A dusty indoor rover draws its cooling air through the right wall of its electronics box, and this part is that wall. Heights count from the floor plate's underside; the lid rests at 213 mm. Two 15 mm square posts stand 160 mm to each side of the middle, with M3 threads at 30 and 185 mm. Beyond them the end panels' outer faces run off at 45 degrees; their line meets the posts' outer plane 187 mm from the middle, but the sheets start 3 mm further along it, and must be lapped from outside by at least 8 mm. A 60 x 60 x 15 mm fan sits inside, centred 66 mm ahead of the middle and 170 mm up, with a 57 mm opening and M4 screws on a 50 mm square; its filter goes outside. Make two a year.

The wall carries only a light fan, so 2 mm sheet is enough. I cut it by laser from 5052-H32, which bends at a 2 mm inside radius without cracking, then paint it.

Both ends fold 45 degrees into short lips that lie flat on the end panels and cover them by 10 mm. The lap keeps most dust out without a gasket, and the folds stiffen the two upright edges. The panel fills the full 213 mm up to the lid.

Four 3.4 mm holes fix it to the posts, so it comes off without disturbing the end panels. The air opening is 57 mm, the same as the fan's own, so the sheet does not throttle the flow. Four 4.5 mm holes round it let one set of M4 screws clamp filter, sheet and fan together. Above the opening 14.5 mm of sheet remain.

The part in CadQuery (millimetres):

```python
"""Intake panel."""

import math
import cadquery as cq

CLEARANCE = {2.5: 2.9, 3: 3.4, 4: 4.5, 5: 5.5, 6: 6.6, 8: 9}
FLOOR_Z, LID_Z = 380, 595
BOX_L, BOX_W, BOX_CORNER = 500, 250, 65
PANEL_T = 2
LID_T = 2
BEND_R = 2
PANEL_H = LID_Z - LID_T - FLOOR_Z
LIP_L = 14
POST_X = 160
SIDE_SCREW_Z = (410, 565)
FAN_PITCH = 50
FAN_BORE = 57
FAN_Z = 550
COMPUTER_AT = (-66, -44)

WING_SUM = (BOX_L + BOX_W) / 2 - BOX_CORNER  # x + y on a slanted corner's skin
SIDE_Y = (BOX_W - PANEL_T) / 2
LIP_MID = WING_SUM + PANEL_T / math.sqrt(2)
LIP_RUN = LIP_L / math.sqrt(2)

# The section's right half, with sharp bends, from the outer skin round to the inner
lip_x, lip_y = LIP_MID - SIDE_Y + LIP_RUN, SIDE_Y - LIP_RUN
skin = PANEL_T / 2 / math.sqrt(2)
half = [
    (LIP_MID + 2 * skin - BOX_W / 2, BOX_W / 2),
    (lip_x + skin, lip_y + skin),
    (lip_x - skin, lip_y - skin),
    (WING_SUM - (BOX_W / 2 - PANEL_T), BOX_W / 2 - PANEL_T),
]

sheet = (
    cq.Workplane("XY")
    .polyline(half + [(-x, y) for x, y in reversed(half)])
    .close()
    .extrude(PANEL_H)
)
# Inside of the bends, then outside
sheet = sheet.edges("|Z").edges(">>Y[-2]").fillet(BEND_R)
sheet = sheet.edges("|Z").edges(">Y").fillet(BEND_R + PANEL_T)

# Side screws
side_screws = [(end * POST_X, z - FLOOR_Z) for end in (-1, 1) for z in SIDE_SCREW_Z]
sheet = sheet.cut(
    cq.Workplane("XZ", origin=(0, BOX_W / 2, 0))
    .pushPoints(side_screws)
    .circle(CLEARANCE[3] / 2)
    .extrude(PANEL_T)
)

# Fan bore and its screws
fan = cq.Workplane("XZ", origin=(COMPUTER_AT[0], BOX_W / 2, FAN_Z - FLOOR_Z))
sheet = sheet.cut(fan.circle(FAN_BORE / 2).extrude(PANEL_T))
sheet = sheet.cut(
    fan.rarray(FAN_PITCH, FAN_PITCH, 2, 2).circle(CLEARANCE[4] / 2).extrude(PANEL_T)
)

result = sheet
```
